Current induced in this part makes a four-pole, 60 Hz motor turn, at 0.04 Nm and about 1,450 rpm. It fills 22 straight slots in a steel stack 40 mm across and 24 mm high, each running from 9.5 to 19.3 mm from the axis and widening from 1.2 to 4 mm, and it must join all of them at both ends. Beyond the stack's faces there is 7 mm free above and 14 mm below, inside a stator bore of 40.6 mm, with an 8 mm shaft and a 12 mm clip on the axis; the yearly need is 50,000, and the same foundry casts the motor's housings in A380 aluminium.

Casting the metal straight through the stack fills every slot and joins the bars to both end rings with no separate joints. I use A380, so that the foundry runs one alloy. It conducts less than half as well as pure aluminium, but the slots allow large bars of (1.2 + 4)/2 × 9.8 = 25 mm² each.

With 22 bars and four poles, an end ring carries 1/(2 sin(2π/22)) = 1.8 times a bar's current. Each ring is 5.5 mm high and spans radii from 9 to 19.6 mm, about 56 mm² or 2.2 times a bar, so the rings are not the bottleneck. They cover the slots' full depth, stay inside the stack's rim and leave 1.5 mm to the part above. Their sides have 4° of draft and rounded edges, to leave the die.

The model, in CadQuery:

```python
"""Rotor cage."""

from math import radians, tan
import cadquery as cq

LAMINA_T, LAMINAE = 0.5, 48  # electrical steel, each sheet insulated from the next
STACK = LAMINA_T * LAMINAE
BARS, BAR = 22, [(9.5, -0.6), (19.3, -2), (19.3, 2), (9.5, 0.6)]
BAR_R_IN, BAR_R_OUT = 0.5, 0.6
END_RING_IN, END_RING_OUT, END_RING_H = 9, 19.6, 5.5

draft = END_RING_H * tan(radians(4))

ring_section = (
    cq.Sketch()
    .polygon(
        [
            (END_RING_IN, 0),
            (END_RING_OUT, 0),
            (END_RING_OUT - draft, -END_RING_H),
            (END_RING_IN + draft, -END_RING_H),
            (END_RING_IN, 0),
        ]
    )
    .vertices("<Y")
    .fillet(0.8)
    .reset()
)
end_ring = cq.Workplane("XZ").placeSketch(ring_section).revolve(360, (0, 0, 0), (0, 1, 0))

bar_section = (
    cq.Sketch()
    .polygon(BAR + BAR[:1])
    .vertices("<X")
    .fillet(BAR_R_IN)
    .reset()
    .vertices(">X")
    .fillet(BAR_R_OUT)
    .reset()
)
bar = cq.Workplane("XY").placeSketch(bar_section).extrude(STACK).val()
bars = cq.Workplane("XY").polarArray(0, 0, 360, BARS).eachpoint(lambda loc: bar.moved(loc))

cage = end_ring.union(bars).union(end_ring.mirror("XY", (0, 0, STACK / 2)))

result = cage
```
